- Five a year of a removable top skin, behind the battery covers of a 1000 mm diameter flooded hull. It comes off for access to a junction box.
- Datum: distances aft of the nose; angles round the hull from port horizontal, crown at 90°.
- Forward seam centre line at 3735 mm; the aft joint's raised band begins at 4290 mm. Side seams at 17° and 163°. Gap to the side and forward skins: 2 mm; to the band: 1 mm.
- Support: aluminium rims 5.2 mm under the outside, at 3715–3755 and 4270–4290 mm.
- A lifting ring on the crown, 80 mm wide, lies folded from 3755 to 3878 mm and must swing up through the skin.
- Three deck fittings, 36 mm across, stand at 4045 mm, at 82.5, 90 and 97.5°.
- Sea water at up to 61 MPa on both faces.

Between its two supports the deck is part of a plain cylinder, so it is cut flat by laser and rolled. The metal is 5 mm 5052-H32, a marine grade that shrinks with the aluminium frame under pressure.

The lifting ring gets a slot open to the forward edge, about 104 mm wide and ending 3885 mm aft. That leaves 12 mm beside the ring and 7 mm behind it, and the deck lifts off without removing the ring. The three fittings pass through 39 mm holes with 1.5 mm all round. They stay in the hull when the deck comes away.

Eight flush M6 screws hold it, four on each rim and none along the sides. That keeps removal short. The rolled curve has to stiffen the 535 mm between the two rows.

CAD program (CadQuery, mm):

```python
"""Aft deck.

x runs forward from the nose, so distances aft of it are negative; y is to port, and z up from the hull's axis.
"""

import math
import cadquery as cq

HULL_R = 500
SKIN, SEAM = 5, 2
DECK_SEAM = -3735
TAIL_JOINT, BAND = -4310, 20                   # section joint; the band that each frame shows
COVER_EDGE = 17
BAND_PORT_D = 36
DECK_X, DECK_FITTINGS = -4045, {"Charge socket": 82.5, "Deck key": 90, "Battery isolator": 97.5}      # their angles
FRAME = 40
FRAMES = {"aft battery": -3715}                # their forward faces
HOIST_ROOM = 125
CLEARANCE = {6: 6.6}


def sin(degrees):
    return math.sin(math.radians(degrees))


def cos(degrees):
    return math.cos(math.radians(degrees))


def countersink(d, sink, depth):
    """90 degrees; with spline faces, which cut a doubly curved skin more surely than a cone does."""
    profile = [(0, 1), (sink / 2 + 1, 1), (d / 2, (d - sink) / 2), (d / 2, -depth), (0, -depth)]
    tool = cq.Workplane("XZ").polyline(profile).close().revolve(360, (0, 0), (0, 1))
    return cq.Workplane(obj=tool.val().transformGeometry(cq.Matrix()))


def around(tool, angle):
    """Turn a tool from the top of the hull to an angle."""
    return tool.rotate((0, 0, 0), (1, 0, 0), angle - 90)


HALF = SEAM / 2
HALF_ANGLE = math.degrees(HALF / HULL_R)
SCREW_IN = 10                                  # from a seam to its screws
MID_AFT = TAIL_JOINT + BAND + HALF


def rows(*stations):
    return [(x, angle) for x, *angles in stations for angle in angles]


def both_sides(screws):
    return screws + [(x, 180 - angle) for x, angle in screws]


SCREWS = both_sides(rows((DECK_SEAM - SCREW_IN, 24, 64), (MID_AFT + SCREW_IN - HALF, 22.5, 67.5)))

# The sector of the hull under the deck
fore, aft = DECK_SEAM - HALF, MID_AFT
edge_angle = COVER_EDGE + HALF_ANGLE
edge_y, edge_z = HULL_R * cos(edge_angle), HULL_R * sin(edge_angle)
sector = (
    cq.Workplane("YZ", origin=(aft, 0, 0))
    .moveTo(0, 0)
    .lineTo(edge_y, edge_z)
    .threePointArc((0, HULL_R), (-edge_y, edge_z))
    .close()
    .extrude(fore - aft)
)

# From the seam to beyond the hoist ring on the frame's face
hoist_x = FRAMES["aft battery"] - FRAME
hoist_fore, hoist_aft = hoist_x + 60, hoist_x - HOIST_ROOM - 5
hoist_opening = (
    cq.Workplane("XY", origin=((hoist_fore + hoist_aft) / 2, 0, HULL_R / 2))
    .rect(hoist_fore - hoist_aft, 2 * HULL_R * sin(6))
    .extrude(HULL_R)
    .edges("|Z")
    .fillet(20)
)
sector = sector.cut(hoist_opening)

port = cq.Workplane("XY", origin=(DECK_X, 0, HULL_R / 2)).circle((BAND_PORT_D + 3) / 2).extrude(HULL_R)
for angle in DECK_FITTINGS.values():
    sector = sector.cut(around(port, angle))

# Sheet cut in the flat and rolled, so that its edges are square to it
outside = max(sector.faces().vals(), key=lambda face: face.Area())
sheet = cq.Workplane(obj=cq.Solid.makeSolid(outside.thicken(-SKIN).Shells()[0]))

# ISO 10642
screw_hole = countersink(CLEARANCE[6], 2.24 * 6, 2 * SKIN + 1)
for x, angle in SCREWS:
    sheet = sheet.cut(around(screw_hole.translate((x, 0, HULL_R)), angle))

result = sheet
```
